- Holds one side of a round perforated guard against a flat block; one above and one below the axis. 600 a year.
- Datum: the guard's axis, on the block's face; x sideways, z up.
- Guard: steel tube, 70 outside, wall 0.91; it ends 0.91 short of the block, and the ear joins that end. At the top a slot 24 wide, from x -12 to 12, is open to that end, for the pipe.
- Screw: M3 at x 14.5, z 36.5, with a washer 7 across.
- Block: reaches x 36 and z 45.
- The guard goes on from the front, past a fixed upright pipe at x 0, 19.5 in diameter, with a flange whose underside is at z 44.6. The ear has to pass beside the pipe and below the flange.
- Load: the guard weighs 0.11 kg, with knocks of three times that.
- Indoor use; it shows, and is finished with the guard.

The load is about 3 N, so the gap decides the thickness: 0.91 mm sheet, the same steel as the guard, fills the space between its end and the block. The ear is a flat laser-cut blank with no bend.

Its inner edge is an arc at the tube's inside radius, 34.09 mm. The lower ear therefore covers the tube's end over some 52°, about 31 mm. Above, the guard's slot takes the tube away up to x 12, and the ear covers some 50°, about 30 mm. Both leave ample length for a weld. Powder coating follows the welding.

The edge next to the pipe is at x 10.5, which passes it by 0.75 mm. The top at z 43.5 goes under the flange with about 1 mm. The outside ends at x 36, level with the block, and its upper corner is cut off by 3 mm at 45°.

The screw sits at the inner end of a slot 3.4 mm wide and 10.4 long. Between slot and arc about 3.5 mm of sheet remains, and the washer clears the tube's outside by 0.8.

CAD program (CadQuery, mm):

```python
"""Guard ear, drawn flat: y is the brief's z, and z = 0 is the middle of the sheet, not the block's face."""

import cadquery as cq

BLOCK_W = 72
M3_CLEAR = 3.4
GUARD_D = 70
GUARD_T = 0.91
EAR_IN, EAR_LOW, EAR_TOP, EAR_CORNER = 10.5, 11.5, 43.5, 3
EAR_SCREW_X, EAR_SCREW_Z, EAR_SLOT = 14.5, 36.5, 7


def guard_corner(low):
    """A quarter of the plate behind the guard, from low above the axis upward, with its screw slot."""
    out = BLOCK_W / 2
    corner = (
        cq.Workplane("XY")
        .polyline([(EAR_IN, low), (out, low), (out, EAR_TOP - EAR_CORNER), (out - EAR_CORNER, EAR_TOP), (EAR_IN, EAR_TOP)])
        .close()
        .extrude(GUARD_T / 2, both=True)
    )
    bore = cq.Workplane("XY").circle(GUARD_D / 2 - GUARD_T).extrude(GUARD_T, both=True)
    slot = (
        cq.Workplane("XY")
        .center(EAR_SCREW_X + EAR_SLOT / 2, EAR_SCREW_Z)
        .slot2D(EAR_SLOT + M3_CLEAR, M3_CLEAR)
        .extrude(GUARD_T, both=True)
    )
    return corner.cut(bore).cut(slot)


ear = guard_corner(EAR_LOW)

result = ear
```
